We need the piston and rod of a 16 mm double-acting air cylinder that works two levers. Stroke is 3.9 mm, pressure up to 0.7 MPa (141 N). Measure forward from the piston's rear face, in mm.

- Seal 16 × 13 × 1.8, and a split magnet ring 15 × 11 × 2.
- Rear bumper: 8 across, 3.1 long, with an 8.8 × 1 barb at its inner end; it stands 1 proud.
- Return spring: 15 outside, 1 wire, bearing at 6.5.
- Front bumper ring: 11.8 × 7.4 × 1.5, its front face at 12.4.
- The rod runs in an 8 mm hole with a lip seal, which is in place before the rod goes through it. Over the stroke the seal's groove covers 14.3 to 20.2.
- Cross pin 2 × 6.3 at 23.85. Two lever forks, 2.9 thick together and 4.4 wide, ride on it and tilt 10.4 degrees.
- Nothing may pass 27.7.

4,000 a year, greased at assembly.

Piston and rod are one turned piece, so no joint between them carries the 141 N. I choose 303 stainless because it turns freely and lets the rod be ground to 7.95 for its seal.

The head is 15.9 across, with a 2 mm seal groove and a 2.1 mm magnet groove between 0.8 lands. The land ahead of the magnet is only 15 across, so the split ring springs over it. Then comes a 12.7 pilot with a coned edge, which centres the spring with 0.15 a side.

At the front, a 3.2 slot, 5.8 deep, takes both forks. The pin is pressed into a 1.98 hole and bears on 3.1 mm of cheek in all: 141 / (3.1 × 2) = 23 MPa. The rod ends at 26.35. The slot starts at 20.55, 0.35 ahead of the seal's groove. Left sharp, the slot's outer edges and the far mouth of the pin hole could cut the lip seal as the rod goes in. I round them to 0.2, which still leaves 0.15 to the groove. The slot's floor has 0.3 corners, clear of the forks, so that the rounding runs on round them. On the rod's coned end the slot's edges stay sharp only within 7.4 across, and the seal's lip is 7.77 across.

The rear pocket has an undercut for the bumper's barb. Behind it a 6 mm hollow stops short of the front bumper's groove.

The model, in CadQuery:

```python
"""Piston. Piston and rod in one, along z from its rear face."""

from math import radians, tan
import cadquery as cq

LEAD_IN = 0.3
DRILL_POINT = 140
BORE, BORE_END_AT = 16, 23.9
RECESS_DEPTH = 2
GLAND_W = 2
PISTON_GLAND_D = 13
PIVOT_AT = 33.4
CAP_L = 3.6
RING_T = 1
CAP_AT = RECESS_DEPTH + RING_T  # sizes in _AT run from the cylinder's rear face; its end cap rests against a retaining ring
STROKE = 3.9
PISTON_D, ROD_D, LAND, RIB = 15.9, 7.95, 0.8, 0.8
MAGNET_D = 15
MAGNET_BORE = 11
MAGNET_GROOVE_W = 2.1
PISTON_L = LAND + GLAND_W + RIB + MAGNET_GROOVE_W + LAND
BUMPER_D = 8
BUMPER_L = 3.1
BUMPER_PROUD = 1
BARB_D, BARB_W, BARB_PLAY = 8.8, 1, 0.1
FRONT_BUMPER_BORE = 7.4
FRONT_BUMPER_T = 1.5
FRONT_GROOVE_W = 1.6
HOLLOW_D, HOLLOW_DEPTH = 6, 9.5
CLOSED_AT = CAP_AT + CAP_L + BUMPER_PROUD
PILOT_D, PILOT_CONE = 12.7, 0.4  # the shoulder behind the front bumper centres the spring
PILOT_END = BORE_END_AT - CLOSED_AT - STROKE - FRONT_BUMPER_T
PIN_D = 2
PIN_PLACE = PIVOT_AT - STROKE / 2 - CLOSED_AT
PIN_HOLE = PIN_D - 0.02  # reamed for a press fit in both cheeks
ROD_END, ROD_SLOT_W, ROD_SLOT_DEPTH = PIN_PLACE + 2.5, 3.2, 5.8
ROD_SLOT_R, ROD_EDGE = 0.3, 0.2  # corners of the slot's floor; rounding of the edges that pass the lip seal


def point_length(d):
    return d / 2 / tan(radians(DRILL_POINT / 2))


def bored(steps, point=True):
    """The room of a stepped hole from z = 0 down: (diameter, depth) of each step."""
    outline, top = [(0, 0), (steps[0][0] / 2 + LEAD_IN, 0)], LEAD_IN
    for d, depth in steps:
        outline += [(d / 2, -top), (d / 2, -depth)]
        top = depth
    outline.append((0, -top - point * point_length(steps[-1][0])))
    return cq.Workplane("XZ").polyline(outline).close().revolve(360, (0, 0, 0), (0, 1, 0))


piston = cq.Workplane("XY").circle(PISTON_D / 2).extrude(LAND + GLAND_W + RIB)
for d, length in ((MAGNET_D, PISTON_L), (PILOT_D, PILOT_END)):
    piston = piston.union(cq.Workplane("XY").circle(d / 2).extrude(length))
piston = piston.faces(">Z").edges().chamfer(PILOT_CONE)
piston = piston.union(cq.Workplane("XY").circle(ROD_D / 2).extrude(ROD_END))
piston = piston.faces(">Z").edges().chamfer(2 * LEAD_IN)
piston = piston.faces("<Z").edges().chamfer(LEAD_IN)

for start, width, root in ((LAND, GLAND_W, PISTON_GLAND_D), (LAND + GLAND_W + RIB, MAGNET_GROOVE_W, MAGNET_BORE),
                           (PILOT_END, FRONT_GROOVE_W, FRONT_BUMPER_BORE)):
    piston = piston.cut(cq.Workplane("XY").workplane(offset=start).circle(BORE / 2).circle(root / 2).extrude(width))

seat = BUMPER_L - BUMPER_PROUD
piston = piston.cut(
    bored([(BUMPER_D, seat - BARB_W - BARB_PLAY), (BARB_D + BARB_PLAY, seat), (HOLLOW_D, HOLLOW_DEPTH)])
    .rotate((0, 0, 0), (1, 0, 0), 180)
)

piston = piston.cut(
    cq.Workplane("XY").box(ROD_SLOT_W, BORE, 2 * ROD_SLOT_DEPTH)
    .edges("|Y").fillet(ROD_SLOT_R)
    .translate((0, 0, ROD_END))
)
piston = piston.cut(
    bored([(PIN_HOLE, BORE)], point=False)
    .rotate((0, 0, 0), (0, 1, 0), 90)
    .translate((ROD_D / 2, 0, PIN_PLACE))
)


def passes_seal(edge):
    """The slot's edges and the pin hole's far mouth, on the rod's surface; the near mouth has its lead-in."""
    p = edge.positionAt(0.5)
    return (abs(p.x ** 2 + p.y ** 2 - ROD_D ** 2 / 4) < 0.01 and p.x < ROD_SLOT_W / 2 + 0.01
            and ROD_END - ROD_SLOT_DEPTH - 0.01 < p.z < ROD_END - 2 * LEAD_IN - 0.01)


result = piston.edges().filter(passes_seal).fillet(ROD_EDGE)
```
